Six of these cross frames a year stiffen the lower half of a thin plastic aircraft pod and carry its equipment tray. Take the pod's centre line at the parting as datum. The pod is 122 mm wide outside at the parting and 48 mm deep below it, with a 1.5 mm wall. Its section is nearly square, a superellipse of exponent 4 that leans in by 2°. The tray is 88 mm wide and 3 mm thick, and its underside lies 24 mm below the parting. It is lowered in from above with about 1.6 kg on it, which makes 47 N at 3 g. The pod's upper half closes at the parting, so nothing may stand above it.

Pod and tray fix the outer curve and the seat, which leaves a flat U. I laser-cut it from 4 mm plywood, which bonds well to both neighbours and needs no tool. The outline stays 0.1 mm inside the pod's wall for adhesive, and the top stops 0.5 mm below the parting.

The opening is 93 mm wide, so the tray drops in with 2.5 mm to spare on each side. Two arms about 13 mm wide at the top run up the pod's flanks and hold them in shape. Below the tray there is 22 mm of depth. A slot of 52 x 8 mm with round ends goes through it and leaves about 7 mm of wood above and below. Even if one frame took the whole 47 N, these strips would be lightly loaded.

CAD program (CadQuery, mm):

```python
"""Pod frame. Lies flat: the pod's x and z are the plate's x and y, and its thickness runs along z. The origin is on the pod's centre line, 18 above the parting."""

import math
import cadquery as cq

GLUE = 0.1  # bond line
PARTING = -18
POD_HALF, POD_LOW, POD_BELOW = 61, -66, 4  # half width, bottom, fullness below
POD_WALL = 1.5
POD_DRAFT = 2
FRAME_T = 4
TRAY_Z = -42
TRAY_W = 88


def tan(degrees):
    return math.tan(math.radians(degrees))


def pod_section(half, low, below):
    """The lower half of the outline across the pod, as points and end tangents; it leans in from the parting by the draft."""
    high = low - PARTING
    lean = min(tan(POD_DRAFT) * abs(high), 0.6 * half)
    turns = [k * math.pi / 400 for k in range(401)]
    rise = [abs(math.sin(t)) ** (2 / below) if 0 < k < 400 else 0 for k, t in enumerate(turns)]
    fine = [cq.Vector((half - lean * r) * math.copysign(abs(math.cos(t)) ** (2 / below), math.cos(t)), PARTING + high * r) for t, r in zip(turns, rise)]
    run = [0]
    for a, b in zip(fine, fine[1:]):
        run.append(run[-1] + (b - a).Length)
    points = [fine[0]]
    for k in range(1, 12):
        s = run[-1] * k / 12
        i = max(j for j, r in enumerate(run) if r <= s)
        points.append(fine[i] + (fine[i + 1] - fine[i]) * ((s - run[i]) / (run[i + 1] - run[i])))
    points.append(fine[-1])
    ways = [cq.Vector(-lean, way * high).normalized() * (run[-1] / 12) for way in (1, -1)]
    return points, ways


def inset_fullness(a, b, power, da, db):
    """The fullness of a section that is inset by da and db, so that its wall is as thick at the corners."""
    reach = lambda a, b: 2 * a * b / math.hypot(a, b)
    return -1 / math.log2((reach(a, b) * 2 ** (-1 / power) - (da + db) / 2) / reach(a - da, b - db))


inset = POD_WALL + GLUE
fullness = inset_fullness(POD_HALF, PARTING - POD_LOW, POD_BELOW, inset, inset)
points, ways = pod_section(POD_HALF - inset, POD_LOW + inset, fullness)

plate = (
    cq.Workplane("XY")
    .spline(points, tangents=ways, parameters=list(range(13)), scale=False)
    .close()
    .extrude(FRAME_T)
)
above = cq.Workplane("XY", origin=(0, PARTING - 0.5, 0)).box(140, 0.5 - PARTING, FRAME_T, centered=(True, False, False))
tray = (
    cq.Workplane("XY", origin=(0, TRAY_Z, 0))
    .box(TRAY_W + 5, -TRAY_Z, FRAME_T, centered=(True, False, False))
    .edges("|Z")
    .fillet(2)
)
slot = (
    cq.Workplane("XY", origin=(0, TRAY_Z - 15, 0))
    .box(52, 8, FRAME_T, centered=(True, False, False))
    .edges("|Z")
    .fillet(3.9)
)

result = plate.cut(above).cut(tray).cut(slot)
```
